- Supports the outer edge of the sheet-steel seat base in a truck's cab.
- Measure x rearwards from the bulkhead's rear face and heights from the floor.
- The seat base's underside is at 756 mm. It is screwed down at x = 154 and 314, on a line 20 mm inside the cab's side wall.
- The side wall is upright and straight for about 350 mm from the bulkhead, then turns into the corner. At this height it has an opening from x = 54 to 304.
- A seated driver weighs 1,000 N; about half reaches this edge.
- Motors and cables lie below, so keep within 60 mm under the seat base.
- Damp cold store.
- One per truck, 300 a year.

The load is only about 500 N, so access and fixing decide the shape. The screws come from above and need a thread, and the piece needs a flat face against both the wall and the bulkhead.

A 40 × 40 × 5 mm square tube in S355 gives all of that from stock. It is sawn to 350 mm, which uses the straight part of the wall and stops where the corner begins. Welded at the bulkhead and to the wall on both sides of the opening, it bridges 250 mm. There 500 × 0.25 / 4 = 31 N m stresses it by about 5 MPa.

With its side against the wall, the tube's middle falls on the 20 mm screw line. Two M5 holes are drilled and tapped through the top wall. Its 5 mm gives about six turns of thread, enough for screws that only hold the sheet down.

CAD program (OpenSCAD, mm):

```openscad
// Seat ledge, about the tube's middle. Its length runs along y, which is the brief's x: the bulkhead is at y = -175. z points up.

$fn = 96;

eps = 0.01;

BULK_X = 946;
BEARER = [40, 5];  // size, wall

LEDGE_LONG = 350;
LEDGE_HOLES = [1100, 1260];  // along the brief's x

module holes(spots, d, depth) {
    for (spot = spots)
        translate(spot - [0, 0, depth])
            cylinder(d = d, h = depth + eps);
}

module rounded_square(size, r) {
    offset(r = r)
        square(size - 2 * r, center = true);
}

module square_tube(long) {
    size = BEARER[0];
    t = BEARER[1];
    rotate([90, 0, 0])
        linear_extrude(height = long, center = true)
            difference() {
                rounded_square(size, 1.5 * t);
                rounded_square(size - 2 * t, 0.5 * t);
            }
}

difference() {
    square_tube(LEDGE_LONG);
    holes([for (x = LEDGE_HOLES) [0, x - BULK_X - LEDGE_LONG / 2, BEARER[0] / 2]], 5, 10);
}
```
